In a toy robot a pinion on the torso rolls round this gear to turn the torso on its frame. The gear must first run free through 165 degrees, and must let go if a child twists the waist. Heights are from the frame's deck, on the waist's axis.

- Deck collar: 11.6 mm across, 2.8 mm high. The torso's 9.0 mm spigot turns inside it and passes through the gear.
- Pinion: 7 teeth, module 0.6, profile shift +0.45, tip radius 2.8 mm, 10.5 mm from the axis, from 1.9 to 5.7 mm high. Ratio 4 to 1.
- Two bumps on the deck, opposite each other, 15 degrees long and 1.5 mm high, with 45-degree flanks and their inner face at radius 20.8 mm. A wall stands at radius 22 mm.
- The torso's underside is at 3.5 mm, but at 5.7 mm within a radius of 9.7 mm.
- Hold 125 mN m at the bumps; let go below 300 mN m. Both apply to the gear pressed clockwise, seen from above; the other way a pawl lets the pinion turn freely.
- Greased; 200,000 a year.

The gear needs teeth, a stop and a spring, and acetal can be all three in one moulding: it springs back after bending and runs well on greased plastic.

Two curved arms, 2.7 mm wide and 1.5 mm thick, end in noses with 45-degree flanks. The noses reach radius 21.8 mm, so each arm bends 1 mm to pass a bump. I estimate that they let go at 190 mN m, which a test must confirm. That is for the gear pressed clockwise, when the bump pulls the nose away from the arm's root. The other way it pushes the nose toward the root and the arm is much stiffer, so the arms must not be mirrored.

The wheel has 28 teeth with a shift of -0.45 to suit the pinion. The pinion's tips come to 10.5 - 2.8 = 7.7 mm from the axis, so the roots can stay as shallow as 7.5 mm. That leaves a wall of 1.6 mm round the room for the collar, where the click's torque passes.

The bore is 9.2 mm with a countersunk lead-in for the spigot. The gate lies in a pocket 0.5 mm deep underneath, so its stub cannot rub on the deck.

The part in CadQuery (millimetres):

```python
"""Turn gear. Its two spring arms run free between the frame's bumps, and click over them at about 190 mN m.

The frame's deck is at z = 56, and the waist's axis is the z axis.
"""

import math
import cadquery as cq

FINE = 0.7
DECK_TOP = 56.0
SPIGOT_D = 9.0
COLLAR_D = 11.6
COLLAR_TOP = 58.8
BUMP_R = 20.8
BUMP_H = 1.0
FLANGE_TOP = 57.5
BACKLASH = 0.07
TURN_MODULE = 0.6
TURN_GEAR = (28, -0.45)
TURN_ROOT_D = 15.0


def sin(a):
    return math.sin(math.radians(a))


def cos(a):
    return math.cos(math.radians(a))


def tan(a):
    return math.tan(math.radians(a))


def toward(at, distance, angle):
    return at[0] + distance * cos(angle), at[1] + distance * sin(angle)


TURN_GATE = (0, 8.4, DECK_TOP)
GATE_POCKET_D = 2.2
GATE_POCKET_H = 0.5
FLOOR_TOP = 61.5
FRAME_ANGLE = -101.0


def rod(d, at, length, draft):
    """A round boss or hole, d across where it starts; it narrows by draft degrees a side."""
    cone = cq.Solid.makeCone(d / 2, d / 2 - length * tan(draft), length, cq.Vector(*at), cq.Vector(0, 0, 1))
    return cq.Workplane(obj=cone)


def level(z):
    return cq.Workplane("XY", origin=(0, 0, z))


def spur(gear, z0, z1, tooth_at, module):
    """Involute teeth of 20 degrees, with one tooth's middle at the angle tooth_at."""
    teeth, shift = gear
    pitch, addendum = module * teeth / 2, 0.7 if teeth < 10 else 0.9 if teeth < 14 else 1.0
    base, root, tip = pitch * cos(20), pitch - module * (1.25 - shift), pitch + module * (addendum + shift)

    def roll(r):
        pressure = math.acos(min(base / r, 1))
        return math.degrees(math.tan(pressure) - pressure)

    def half(r):
        thickness = math.pi * module / 2 + 2 * shift * module * tan(20) - BACKLASH
        return math.degrees(thickness / (2 * pitch)) + roll(pitch) - roll(r)

    flank = [root, (max(base, root) + tip) / 2 - 0.1, tip]
    profile = level(z0).moveTo(*toward((0, 0), root, tooth_at - half(root)))
    for k in range(teeth):
        middle = tooth_at + 360 * k / teeth
        up = [toward((0, 0), r, middle - half(r)) for r in flank]
        down = [toward((0, 0), r, middle + half(r)) for r in flank[::-1]]
        if k > 0:
            profile = profile.lineTo(*up[0])
        profile = profile.threePointArc(up[1], up[2]).lineTo(*down[0]).threePointArc(down[1], down[2])
    return profile.close().extrude(z1 - z0)


def detent_nose():
    """The tip of a spring arm of the turn gear."""
    tip, deep = BUMP_R + BUMP_H, BUMP_H + 0.4
    corners = [(tip - deep, -deep - 0.1), (tip, -0.1), (tip, 0.1), (tip - deep, deep + 0.1)]
    return level(DECK_TOP).polyline(corners).close().extrude(FLANGE_TOP - DECK_TOP)


outer, inner = BUMP_R - 0.2, BUMP_R - 2.9
arm = (
    level(DECK_TOP)
    .moveTo(*toward((0, 0), outer, -58))
    .threePointArc(toward((0, 0), outer, -27), toward((0, 0), outer, 4))
    .lineTo(*toward((0, 0), inner, 4))
    .threePointArc(toward((0, 0), inner, -19), toward((0, 0), inner, -42))
    .lineTo(*toward((0, 0), 10, -32))
    .lineTo(*toward((0, 0), 10, -68))
    .close()
    .extrude(FLANGE_TOP - DECK_TOP)
    .union(detent_nose())
)

collar_room = rod(COLLAR_D + 0.25, (0, 0, DECK_TOP), COLLAR_TOP + 0.2 - DECK_TOP, FINE)
gate_pocket = rod(GATE_POCKET_D, TURN_GATE, GATE_POCKET_H, 30)

gear = (
    level(DECK_TOP)
    .circle(11)
    .extrude(FLANGE_TOP - DECK_TOP)
    .union(arm)
    .union(arm.rotate((0, 0, 0), (0, 0, 1), 180))
    .union(spur(TURN_GEAR, FLANGE_TOP, FLOOR_TOP, -90 - FRAME_ANGLE, TURN_MODULE))
    .union(level(FLANGE_TOP).circle(TURN_ROOT_D / 2).extrude(FLOOR_TOP - FLANGE_TOP))  # the pinion's stub teeth leave room for shallow roots
    .cut(collar_room)
    .cut(gate_pocket)
    .faces(">Z")
    .workplane(origin=(0, 0, FLOOR_TOP))
    .cskHole(SPIGOT_D + 0.2, SPIGOT_D + 0.8, 90, 8)
)

result = gear
```
